- Keeps an aluminium carriage off the aluminium wall of its bore, inside an electric cylinder.
- Carriage: 34.2 mm across, with a groove of 32 mm root and 3.15 mm width. The groove is closed on both sides, and the body is one piece.
- Bore: 35 mm, broached, lightly greased. A channel 25 mm high runs down each side, its edges rounded by 1.5 mm, so the band meets wall only above and below, 23.7 mm wide each.
- Motion: 204 mm back and forth at up to 100 mm/s, without turning.
- Side load: up to 240 N, with a 3 kg tool on the rod near full stroke.
- Warm near the motor, up to about 60 °C.
- Needed: 1,000 a year.

Aluminium on aluminium would gall, so the band is acetal, which slides well with little grease. The tool's weight presses it against the wall between the channels, 23.7 mm wide. On that width, between the broken edges, the worst load is 240 / (23.7 × 2.4) = 4.2 MPa.

Play in the bore depends on the band's thickness, so both diameters are turned in one chucking from tube: 34.92 mm outside and 32 mm inside. That leaves 0.08 mm in the bore, and the band stands 0.36 mm proud of the carriage all round. It is 3 mm wide, with 0.15 mm of side play in the groove.

To get into a closed groove it must open over 34.2 mm. A 2 mm split allows that; the 1.46 mm wall then strains by only about 0.3 %. The gap also gives the band room to grow in length when warm. Both outer edges are broken by 0.3 mm, so they don't scrape the grease away.

The model, in FreeCAD:

```python
"""Wear band."""

import FreeCAD as App
import Part
from FreeCAD import Vector

EDGE = 0.3  # edge break and lead-in
BORE_D = 35  # bore and channels are broached to H8 in one pull
GUIDE_PLAY = 0.08
RING_W = 3
BAND_D = BORE_D - GUIDE_PLAY
BAND_ROOT = 32
BAND_GAP = 2


def rims(part, d):
    """The round edges of diameter d."""
    return [e for e in part.Edges
            if isinstance(e.Curve, Part.Circle) and abs(2 * e.Curve.Radius - d) < 1e-3]


band = Part.makeCylinder(BAND_D / 2, RING_W)
band = band.cut(Part.makeCylinder(BAND_ROOT / 2, RING_W))
band = band.makeChamfer(EDGE, rims(band, BAND_D))
# split, to spring over the carrier
split = Part.makeBox(BAND_D / 2, BAND_GAP, RING_W, Vector(-BAND_D * 3 / 4, -BAND_GAP / 2, 0))
band = band.cut(split).removeSplitter()

result = band
Part.show(result)
```
